On the flat top of a machine column, a coil of control cable about 100 mm wide and 50 mm high must be kept from sliding off to the rear, where the top turns down into a slope. The part is held at one M10 thread in the top, 25 mm from the column's side edge and 120 mm ahead of the slope, and someone may tug the cable rearward with 200 N; 25 are made a year, for a welding shop.

A strip with one end turned up does the job: 5 mm S235, 35 mm wide, cut by laser and bent once. The base is 155 mm long, with its 11 mm hole 25 mm from the front end. Between the bolt's head and the upstand that leaves about 115 mm for the coil. The width stays inside the column's side edge, and the last 10 mm of the base overhang the slope.

The upstand is 57 mm high over all, 52 mm above the base, just more than the coil. A 200 N tug at its tip bends the corner with 200 × 55 / 146 mm³ = 75 MPa, a third of what the steel bears before it yields.

The free corners are rounded to 5 mm so that they do not cut the cable's sheath or a hand.

CAD program (OpenSCAD, mm):

```openscad
// Cable hook.

$fn = 96;

HOOK_W = 35;
HOOK_T = 5;
HOOK_L = 155;
HOOK_H = 57;
HOOK_HOLE_Y = 25;
HOLE_D = 11;  // clearance for M10
eps = 0.01;

function arc(centre, r, from, to, steps = $fn / 4) =
    [for (i = [0:steps]) let (a = from + (to - from) * i / steps)
        centre + r * [cos(a), sin(a)]];

module sink(d, depth) {
    translate([0, 0, -depth - eps])
        cylinder(d = d, h = depth + 2 * eps);
}

// The section of bent sheet: a flat leg and an upright one, with radius inside the bend.
module strip(length, height, thickness, radius) {
    outer = radius + thickness;
    centre = [length - outer, outer];
    polygon(concat(
        [[0, 0]],
        arc(centre, outer, -90, 0),
        [[length, height], [length - thickness, height]],
        arc(centre, radius, 0, -90),
        [[0, thickness]]
    ));
}

// The waste outside a rounded corner, with the arc's centre at the origin.
module corner(r) {
    difference() {
        square(r + eps);
        circle(r);
    }
}

difference() {
    translate([-HOOK_W / 2, 0, 0])
        rotate([90, 0, 90])
            linear_extrude(HOOK_W)
                strip(HOOK_L, HOOK_H, HOOK_T, HOOK_T);

    for (side = [0, 1])
        mirror([side, 0, 0]) {
            // free end of the flat leg
            translate([HOOK_W / 2 - HOOK_T, HOOK_T, -eps])
                linear_extrude(HOOK_T + 2 * eps)
                    mirror([0, 1])
                        corner(HOOK_T);
            // top of the upright leg
            translate([HOOK_W / 2 - HOOK_T, HOOK_L + eps, HOOK_H - HOOK_T])
                rotate([90, 0, 0])
                    linear_extrude(HOOK_T + 2 * eps)
                        corner(HOOK_T);
        }

    translate([0, HOOK_HOLE_Y, HOOK_T])
        sink(HOLE_D, HOOK_T);
}
```
